Behind a small hatch in a robot's nose, fitters find a brake-release switch and a charging socket, and this part holds both. Each has a 22 mm threaded neck, a 28 mm bezel in front and a nut behind, 26 mm across flats. The part is fixed on two standoffs with M4 threads, 96 mm apart on a level line; the hatch opening round them is 120 mm wide and 92 mm high. Switch and socket must sit on that line, with at least 8 mm between the bezels. A plug is pushed in with about 50 N. The place is dry but dusty, and the yearly need is 150.

A flat plate between the two standoffs is enough. It is laser-cut from 2 mm DC01 and zinc plated.

The two 22.5 mm holes sit 19 mm either side of the middle. That puts 10 mm between the 28 mm bezels and leaves the nuts room to turn behind. From each hole's edge to the nearest 4.5 mm screw hole there is 15.5 mm.

The plate is 40 mm high, so 17.5 mm of steel remains at a hole. A 50 N push on the socket puts 35 N on the nearer standoff, 29 mm away. The stress is 35 × 29 / (17.5 × 2² / 6) = 87 MPa, below the steel's yield.

At 112 mm long, the plate passes through the 120 mm opening with 4 mm at each end, so it comes out forward with switch and socket still fitted. Its corners are rounded at 3 mm.

CAD program (CadQuery, mm):

```python
"""Service plate."""

import cadquery as cq

PANEL_SCREW_X = 48
STOP_HOLE = 22.5
SERVICE_PLATE = (112, 40, 2)
SERVICE_X = 19
CLEAR = {3: 3.4, 4: 4.5, 5: 5.5, 6: 6.6, 8: 9}  # ISO 273, medium
SIDES = (1, -1)

SERVICE_HOLES = [(s * SERVICE_X, 0) for s in SIDES]


def make_service_plate():  # behind the hatch, for the brake release and the service socket
    return (
        cq.Workplane("XY")
        .box(*SERVICE_PLATE, centered=(True, True, False))
        .edges("|Z")
        .fillet(3)
        .faces(">Z")
        .workplane(origin=(0, 0, 0))
        .pushPoints(SERVICE_HOLES)
        .hole(STOP_HOLE)
        .faces(">Z")
        .workplane(origin=(0, 0, 0))
        .pushPoints([(s * PANEL_SCREW_X, 0) for s in SIDES])
        .hole(CLEAR[4])
    )


result = make_service_plate()
```
